A toothed belt drives a planetary reducer from above, and its pulley needs a shaft. Heights count from the reducer's top face.

The reducer's input is a 10 mm bore, 16 mm deep, with a flat 4 mm from the axis. It must get torque but no push along the axis. The belt runs at 16 mm. Its pulley has the same bore and flat, ends 7.1 mm above the belt's middle, and is held by a set screw on the flat. The upper support is a ball bearing, 15 mm bore and 9 mm wide, whose lower face is at 45.5 mm; its inner ring is 20.4 mm across. A cover lies just above it.

The belt pulls sideways with 180 N, and the torque reaches 4.4 N m. Bearing and pulley are fitted on the bench, then lowered into the reducer. Ten a year.

The shaft hangs from the upper bearing, so that nothing rests on the reducer. Its foot stops 1.5 mm above the floor of the input bore, which leaves 14.5 mm of engagement.

From the foot up it has three steps. A 9.98 mm stem, 37.6 mm long, carries one flat at 3.98 mm from the axis, and that drives both pulley and reducer. A 20 mm collar follows, from the pulley's top to the bearing: it seats both and stays within the inner ring's 20.4 mm. Last comes a 15.01 mm journal, pressed into the bearing and 0.2 mm shorter than it, to clear the cover.

Between reducer and bearing the belt's 180 N bends the stem with about 2.5 N m, or 30 MPa on the flatted section. It is turned from 42CrMo4, and stem and journal are ground to their fits.

CAD program (OpenSCAD, mm):

```openscad
// Pulley shaft. From the reducer's input up to the top plate's bearing, with a flat for both reducer and pulley. Heights are those of the gearbox, where the reducer's top face is at z = 50.

$fn = 96;
eps = 0.01;

LEAD_IN = 0.5;
BEARING_W = 9;
JOURNAL_D = 15.01;
SHOULDER_D = 20;
SEAT_SPIGOT = 2.5;
LONG_BELT = [5, 10, 132, 16, 32];  // pitch, width, teeth of belt, motor pulley and driven pulley
LONG_BELT_Z = 66;
BOX_TOP = 107;
SHAFT_PLAY = 0.2;
UPPER_BEARING = BOX_TOP - SEAT_SPIGOT - BEARING_W;
REDUCER_L = 59;
REDUCER_Z = -9;
INPUT_BORE = 10;
INPUT_DEPTH = 16;
INPUT_FLOAT = 1.5;  // the pulley's shaft hangs in its own bearing, this far off the floor of the reducer's input
STUB_PLAY = 0.02;

SHAFT_FLAT = 0.4;  // from a bore's axis to its flat, as a part of its diameter

// Half the width between a pulley's flanges, and their thickness.
function pulley_rims(belt) = [belt[1] / 2 + 0.1 * belt[0] + 0.3, 0.2 * belt[0] + 0.3];

rims = pulley_rims(LONG_BELT);
foot = REDUCER_Z + REDUCER_L - INPUT_DEPTH + INPUT_FLOAT;
shoulder = LONG_BELT_Z + rims[0] + rims[1];
top = UPPER_BEARING + BEARING_W - SHAFT_PLAY;

// The input end, with its flat; it reaches into the shoulder by eps.
module stub() {
    r = (INPUT_BORE - STUB_PLAY) / 2;
    difference() {
        rotate_extrude()
            polygon([
                [0, foot],
                [r - LEAD_IN, foot],
                [r, foot + LEAD_IN],
                [r, shoulder + eps],
                [0, shoulder + eps]
            ]);
        translate([SHAFT_FLAT * INPUT_BORE - STUB_PLAY, -INPUT_BORE / 2, foot - eps])
            cube([INPUT_BORE, INPUT_BORE, shoulder - foot + 3 * eps]);
    }
}

// The shoulder and the journal in the upper bearing.
module journal() {
    r = JOURNAL_D / 2;
    rotate_extrude()
        polygon([
            [0, shoulder],
            [SHOULDER_D / 2, shoulder],
            [SHOULDER_D / 2, UPPER_BEARING],
            [r, UPPER_BEARING],
            [r, top - LEAD_IN],
            [r - LEAD_IN, top],
            [0, top]
        ]);
}

union() {
    stub();
    journal();
}
```
